An optical readhead has to ride 0.8 mm from its scale ring. The part wanted here holds the readhead and lets a fitter set that distance.
- Readhead: 15 deep, 34 long, 12 high. M3 × 16 screws go down through it, 11 behind its front face and ±11 along, with 8.5 of grip. A plug and Ø3.5 lead leave one end, 3.5 behind the front face.
- Scale ring: its mid-height is 14 above the mounting face, and must match the readhead's.
- Mounting face: two M3 threads, 10.5 behind the readhead's front and ±22.5 along.
- Other parts lie above, so the fixing screws are turned from the side.
- Negligible load, but it must not creep. Each table takes three: 120 a year.

The readhead's middle is 6 above its own underside, so the bracket has to lift it by 8. A flat bar of that thickness does it, and the M3 × 16 screws then find 7.5 mm of thread without coming out below.

It is milled from 6061, 55 × 14.5 with rounded corners, and the underside is faced so that the readhead stands square to the ring. Its front edge is set back 0.5 from the readhead's, so the bracket can never touch the scale first.

At ±22.5 two slots, 5 long for M3 screws, give 1 mm of travel each way, towards the ring and back; a shim sets the distance. The slots lie outside the readhead, leaving 2 mm beside a 7 mm washer, and far enough back to miss the lead. Hexagon heads there can be reached with a flat spanner.

CAD program (OpenSCAD, mm):

```openscad
// Readhead bracket.

$fn = 96;

CLEARANCE = 3.4;  // M3, ISO 273 medium
HEAD_DEPTH = 15;
HEAD_SCREWS = [[11, -11], [11, 11]];
HEAD_THREAD = 3;

// under each axis readhead
BRACKET_W = 14.5;
BRACKET_L = 55;
BRACKET_T = 8;
BRACKET_R = 4.5;
BRACKET_SLOT = 5;
BRACKET_SCREWS = [[10.5, -22.5], [10.5, 22.5]];

eps = 0.01;

module bracket_outline() {
    translate([HEAD_DEPTH - BRACKET_W / 2, 0])
        offset(r = BRACKET_R)
            square([BRACKET_W - 2 * BRACKET_R, BRACKET_L - 2 * BRACKET_R], center = true);
}

module slot(length, width) {
    hull()
        for (side = [-1, 1])
            translate([side * (length - width) / 2, 0])
                circle(d = width);
}

// the slots set the ride height against a shim; a spanner reaches their screws from the side
module readhead_bracket() {
    difference() {
        linear_extrude(BRACKET_T)
            bracket_outline();

        for (p = BRACKET_SCREWS)
            translate([p[0], p[1], -eps])
                linear_extrude(BRACKET_T + 2 * eps)
                    slot(BRACKET_SLOT, CLEARANCE);

        for (p = HEAD_SCREWS)
            translate([p[0], p[1], -eps])
                cylinder(d = HEAD_THREAD, h = BRACKET_T + 2 * eps);
    }
}

readhead_bracket();
```
